A drone's battery snaps onto its hub, and one of these under each long side guides the sprung slider that does the catching. From the centre of the pack's underside, with y toward that side, the hub's deck ends at y = 33 mm and its lid lies 15 mm below the pack there, falling to 20 mm at y = 60 mm; a fixed stud with a 16 mm head stands at x = -8.5, y = 59.5 mm, and the pack offers 2.9 mm tapping screws, which reach 7.7 mm below it, at x = ±30, y = 39 mm. The slider, in line with the stud, 26 mm wide and 5 mm thick, has its underside 12 mm below the pack, reaches from y = 41 to 75.5 mm, is pressed 3.6 mm inward against a 4 mm spring lying from y = 35 to 48.5 mm, and is kept in by a 2 mm pin at x = 3.2, y = 62 mm; lifting the aircraft by its battery pulls each side with 18 N, and 400 are needed a year.

The slider needs a closed guide with a spring pocket behind it and a stud passing through. Printed in PA12 powder this is one piece, without the cores a mould would need, and 400 a year suit it.

A strip 70 mm long and 14.2 mm high lies against the pack beside the deck, with 0.6 mm of play at its foot. Two 2.3 mm pilots, 10 mm deep, take the pack's screws. The lower inner edge is chamfered to clear the corner where deck meets lid.

From the strip a case 30 mm wide and 10 mm high reaches out to y = 70.5 mm. Its slot is 26.5 x 5.3 mm, so the slider runs freely, and its back wall stops the slider after 3.6 mm. The slider stands 5 mm out of the case at rest, so 1.4 mm still shows when it is fully pressed.

A 17.4 mm hole passes the stud. Floor and roof, 2.2 and 2.5 mm thick, both hold the pin, and the floor carries the slider's pull.

CAD program (build123d, mm):

```python
"""Pack rail. Lies beside the lid's deck; its case guides the catch."""

from math import radians, tan
from build123d import *

CUT = Mode.SUBTRACT
CENTRE = [(0, 0)]


def corners(x, y):
    return [(x, y), (-x, y), (-x, -y), (x, -y)]


def pair(x, y):
    return [(x, y), (-x, -y)]


ST29_PILOT = 2.3
FLOOR = 1.6
NUT_PITCH = 8.5
LID_WALL = 1.3
WASHER = (7, 3.2, 0.5)
DECK_W = 64
DECK_Z = 82
CATCH_AT = pair(-NUT_PITCH, 59.5)
CATCH_PILLAR = 60
CATCH_SEAT = FLOOR + CATCH_PILLAR + LID_WALL
STUD_FOOT = CATCH_SEAT + WASHER[2]
RAIL_L, RAIL_Y, RAIL_SCREWS = 70, 43, corners(30, 39)
STUD_HEAD = 16
STUD_L = 18
CATCH_TRAVEL = 3.6
CATCH_W = 26
CATCH_T = 5
CATCH_Z = 6.6
CATCH_FROM = -18.5
CATCH_CASE, CATCH_CASE_Z, CATCH_PIN, CATCH_PIN_D = (30, 11, 10), 4.4, (11.7, 2.5), 2  # width, reach and height of its case
CATCH_SPRING_Y = -24.5
CATCH_SPRING_D = 4


def rod(d, z0, z1, at=CENTRE, on=Plane.XY, taper=0, mode=Mode.ADD):
    """Round bosses or holes from z0 to z1; taper narrows them toward z1."""
    if taper < 0:
        return rod(d - 2 * abs(z1 - z0) * tan(radians(taper)), z1, z0, at, on, -taper, mode)
    with BuildSketch(on.offset(z0)) as sketch:
        with Locations(*at):
            Circle(d / 2)
    return extrude(sketch.sketch, z1 - z0, taper=taper, mode=mode)


def rounded(l, w, r, z=0, at=CENTRE, on=Plane.XY):
    with BuildSketch(on.offset(z)) as sketch:
        with Locations(*at):
            RectangleRounded(l, w, r) if r else Rectangle(l, w)
    return sketch.sketch


def pad(l, w, r, z0, z1, at=CENTRE, on=Plane.XY, taper=0, mode=Mode.ADD):
    """Rectangular pads or pockets with corner radius r; taper narrows them toward z1."""
    return extrude(rounded(l, w, r, z0, at, on), z1 - z0, taper=taper, mode=mode)


def outline(points, r=0, on=Plane.XY):
    """A polygon with rounded corners."""
    clockwise = sum(a[0] * b[1] - a[1] * b[0] for a, b in zip(points, points[1:] + points[:1])) < 0
    with BuildSketch(on) as sketch:
        Polygon(*(points[::-1] if clockwise else points), align=None)
        if r:
            fillet(sketch.vertices(), r)
    return sketch.sketch


def prism(points, z0, z1, on=Plane.XY, r=0, taper=0, mode=Mode.ADD):
    return extrude(outline(points, r, on.offset(z0)), z1 - z0, taper=taper, mode=mode)


(w, reach, h), stud = CATCH_CASE, Plane((*CATCH_AT[0], STUD_FOOT - DECK_Z))
inner, low = DECK_W / 2 + 1.6, stud.origin.Z + CATCH_CASE_Z
back, stop = inner - CATCH_AT[0][1], CATCH_FROM - CATCH_TRAVEL
with BuildPart() as rail:
    pad(RAIL_L, RAIL_Y - inner, 2, low, 0, [(0, (inner + RAIL_Y) / 2)])
    pad(w, reach - back, 0, CATCH_CASE_Z, CATCH_CASE_Z + h, [(0, (reach + back) / 2)], stud)
    prism([(inner, low), (inner + 1, low), (inner, low + 1)], -RAIL_L, RAIL_L, Plane.YZ, mode=CUT)
    for width, start in ((CATCH_W + 0.5, stop), (CATCH_SPRING_D + 0.6, CATCH_SPRING_Y)):
        pad(width, reach - start, 0, CATCH_Z, CATCH_Z + CATCH_T + 0.3, [(0, (reach + start) / 2)], stud, mode=CUT)
    rod(STUD_HEAD + 1.4, 0, STUD_L, on=stud, mode=CUT)
    rod(CATCH_PIN_D, 0, STUD_L, [CATCH_PIN], stud, mode=CUT)
    rod(ST29_PILOT, -10, 0, RAIL_SCREWS[:2], mode=CUT)

result = rail.part
```
